Each leg of a 150 g quadcopter stands on one of these; with four legs that makes 400,000 a year. Datum: the axis of the leg's bore at ground level, mm. The leg's own axis is 0.6 nearer the hinge. The leg ends at z 2.3 and is 11.6 across there. Its bore is 8.8 from z 2.3 to 4.5, with a chamfer that opens it to 9.4 at the leg's end, and about 8.6 between ribs above that. A motor, 8.5 across, has its lower end at z 9. It must be kept from sliding down, yet an owner should be able to pull the foot and change the motor. Two leads, 1 mm thick and side by side, leave the motor's end, turn toward the hinge and run up inside the leg. They must not be pinched. The leg has three slots that let in air, 1.5 wide at its end and 1.3 at their tops, at z 8. They point outward from the leg's own axis, one toward the hinge and the others 72° to either side of that. Landings are on floors, gravel and grass.

A soft part can be tread, plug and motor stop at once, so the foot is moulded in TPE and needs no screw or glue.

The pad is 9.8 mm across and 2.3 mm high, with a rounded lower edge. It is narrower than the leg, so it does not catch in grass.

The plug is 9.0 mm across in a bore of 8.8 mm. That squeeze holds it, and still lets it be pulled out by hand. It is hollow, which makes it easier to press in.

Above the plug, two horns reach up to z 9 and back the motor. They taper inward to pass between the leg's ribs. The gap between them is 3.4 mm wide, enough for both leads.

Three small keys, 1.3 mm wide, enter the leg's three slots. They set the foot's angle, and so keep the gap in line with the leads. A single key on the hinge side does not: it fits the other two slots as well, and there a horn stands in the leads' way and pinches them. The slots are unevenly spaced, so the three keys enter together in one position only.

The keys must also be long. The bore's chamfer reaches 4.7 mm from the axis, and a soft key that reaches 4.8 mm can be squeezed in at any angle. These lie in line with their slots and end 5.4 mm from the leg's own axis, 0.4 mm inside its face. From the bore's axis that is 6.0 mm on the hinge side and 5.6 mm at the other two, at least 0.9 mm past the chamfer. In a wrong position a key meets the leg's flat end, and the foot does not go home. The keys end at z 4.3, and above them the slots stay open for air.

The part in CadQuery (millimetres):

```python
"""Foot. A soft plug: its two horns back the motor, the leads pass between them, and its three keys enter the slots of the leg and set its angle. Only the pad stands out below the leg."""

import cadquery as cq

FOOT_H = 2.3
FOOT_D, FOOT_BORE, FOOT_GRIP, FOOT_CRUSH = 9.8, 8.8, 2.2, 0.2  # the foot plugs the bore that the motor goes in by
LEG_SLOT = 1.3
LEG_AXIS, SLOT_ANGLES = -0.6, (108, 180, -108)  # x of the leg's own axis, from which its slots point outward; the hinge is at 180
KEY_REACH = (3.4, 5.4)  # from the leg's own axis: from within the plug's wall to 0.4 inside the leg's face
MOTOR_L = 20
MOTOR_TOP = 29

plug, top, base = (FOOT_BORE + FOOT_CRUSH) / 2, FOOT_H + FOOT_GRIP, MOTOR_TOP - MOTOR_L
section = [
    (0, 0),
    (FOOT_D / 2 - 0.1, 0),
    (FOOT_D / 2, FOOT_H),
    (plug, FOOT_H),
    (plug - 0.03, top),
    (plug - 0.55, base),
    (plug - 1.9, base),
    (plug - 2, FOOT_H - 0.3),
    (0, FOOT_H - 0.3),
]
foot = (
    cq.Workplane("XZ")
    .polyline(section)
    .close()
    .revolve(360, (0, 0, 0), (0, 1, 0))
    .faces("<Z")
    .edges()
    .fillet(1.4)
)

gap = cq.Workplane("XY", origin=(0, 0, top)).rect(12, 3.4).extrude(base + 1 - top, taper=-2)
foot = foot.cut(gap)

key = (
    cq.Workplane("XY", origin=(sum(KEY_REACH) / 2, 0, FOOT_H))
    .rect(KEY_REACH[1] - KEY_REACH[0], LEG_SLOT)
    .extrude(top - 0.2 - FOOT_H, taper=2)
)
for a in SLOT_ANGLES:  # they enter together in one position only
    foot = foot.union(key.rotate((0, 0, 0), (0, 0, 1), a).translate((LEG_AXIS, 0, 0)))

result = foot
```
